A kitchen-paper roll, 120 mm across on a 40 mm core, should stand upright at the end of an outdoor cart. Design its holder, which must lift off without tools.

It hangs on two fixed studs, one 40 mm above the other. Each has an 8 mm neck and a 12 mm head, 3 mm off the cart's wall.

From the line of the studs, a spice box begins 58 mm to one side. It stands 105 mm out from the wall, and reaches from 36 mm below the lower stud to 88 mm above it. The full roll has to stand beside it.

Tearing off a sheet pulls with up to 25 N, as high as 210 mm above the roll's lower end. The holder must not stay bent. 10,000 a year.

A roll of 60 mm radius does not fit in the 58 mm beside the box, so it has to stand further out, past the box's corner. With the post 128 mm from the wall, a centred roll clears that corner by about 2 mm. One that sits off centre can brush it until some paper is used.

One steel strip, 2.5 mm thick and bent twice, makes tab, arm and post. The post is 20 mm wide, to enter the core easily; the arm is 30 mm wide and carries the roll.

A pull towards the cart is worst, where the lower eye leaves 16 mm of tab: 25 N x 190 mm / 16.7 mm³ = 284 MPa. S235 would stay bent, so the strip is S355.

Two keyholes drop 12 mm over the studs, with 0.5 mm of play under the heads. The post's top is rounded and has a 6 mm hole. The part is blanked, bent, tumbled and powder coated.

The model, in FreeCAD:

```python
"""Roll holder. Origin on the cart's wall, level with the arm's underside, 35 mm below the lower stud."""

import math

import FreeCAD as App
import Part
from FreeCAD import Vector

STUD_D = 8
KEY_SLOT, KEY_EYE, KEY_DROP = 9, 14, 12
HOLDER_REACH = 129
HOLDER_HEIGHT = 216
HOLDER_SHEET = 2.5
HOLDER_POST, HOLDER_ARM, HOLDER_STEP, HOLDER_EYE = 20, 30, 24, 6  # the post takes a roll of 120 on a 40 mm core
HOLDER_TAB, HOLDER_STUDS = 90, (35, 75)


def keyhole(depth):
    """Hangs on a stud at the origin."""
    top = (STUD_D - KEY_SLOT) / 2
    slot = Part.makeBox(depth, KEY_SLOT, top + KEY_DROP, Vector(-depth, -KEY_SLOT / 2, -KEY_DROP))
    end = Part.makeCylinder(KEY_SLOT / 2, depth, Vector(0, 0, top), Vector(-1, 0, 0))
    eye = Part.makeCylinder(KEY_EYE / 2, depth, Vector(0, 0, -KEY_DROP), Vector(-1, 0, 0))
    return slot.multiFuse([end, eye]).removeSplitter()


def line(x1, z1, x2, z2):
    return Part.LineSegment(Vector(x1, 0, z1), Vector(x2, 0, z2)).toShape()


def arc(x1, z1, x2, z2, x3, z3):
    return Part.Arc(Vector(x1, 0, z1), Vector(x2, 0, z2), Vector(x3, 0, z3)).toShape()


def corners(shape, y, z):
    """The edges across the sheet at height z, y to either side of the middle."""
    return [
        e for e in shape.Edges
        if abs(e.CenterOfMass.z - z) < 0.01 and abs(abs(e.CenterOfMass.y) - y) < 0.01
    ]


t, post, arm = HOLDER_SHEET, HOLDER_POST / 2, HOLDER_ARM / 2

# The section of a bent strip; inside radii are one thickness.
outer = 2 * t - 2 * t * math.sqrt(0.5)  # middle of each bend, from the outer faces
inner = 2 * t - t * math.sqrt(0.5)
section = Part.Wire([
    line(0, HOLDER_TAB, 0, 2 * t),
    arc(0, 2 * t, -outer, outer, -2 * t, 0),
    line(-2 * t, 0, 2 * t - HOLDER_REACH, 0),
    arc(2 * t - HOLDER_REACH, 0, outer - HOLDER_REACH, outer, -HOLDER_REACH, 2 * t),
    line(-HOLDER_REACH, 2 * t, -HOLDER_REACH, HOLDER_HEIGHT),
    line(-HOLDER_REACH, HOLDER_HEIGHT, t - HOLDER_REACH, HOLDER_HEIGHT),
    line(t - HOLDER_REACH, HOLDER_HEIGHT, t - HOLDER_REACH, 2 * t),
    arc(t - HOLDER_REACH, 2 * t, inner - HOLDER_REACH, inner, 2 * t - HOLDER_REACH, t),
    line(2 * t - HOLDER_REACH, t, -2 * t, t),
    arc(-2 * t, t, -inner, inner, -t, 2 * t),
    line(-t, 2 * t, -t, HOLDER_TAB),
    line(-t, HOLDER_TAB, 0, HOLDER_TAB),
])
section.translate(Vector(0, -arm, 0))
holder = Part.Face(section).extrude(Vector(0, HOLDER_ARM, 0))

step = HOLDER_STEP - HOLDER_REACH
points = [(0, -arm), (0, arm), (step + 8, arm), (step, post), (-HOLDER_REACH, post), (-HOLDER_REACH, -post), (step, -post), (step + 8, -arm)]
outline = Part.Face(Part.makePolygon([Vector(x, y, 0) for x, y in points + points[:1]]))
holder = holder.common(outline.extrude(Vector(0, 0, HOLDER_HEIGHT))).removeSplitter()

holder = holder.makeFillet(post - 0.5, corners(holder, post, HOLDER_HEIGHT))
holder = holder.makeFillet(5, corners(holder, arm, HOLDER_TAB))

eye = Part.makeCylinder(HOLDER_EYE / 2, HOLDER_REACH, Vector(0, 0, HOLDER_HEIGHT - 12), Vector(-1, 0, 0))
holder = holder.cut(eye)

for z in HOLDER_STUDS:
    holder = holder.cut(keyhole(t).translated(Vector(0, 0, z)))

result = holder.removeSplitter()
Part.show(result)
```
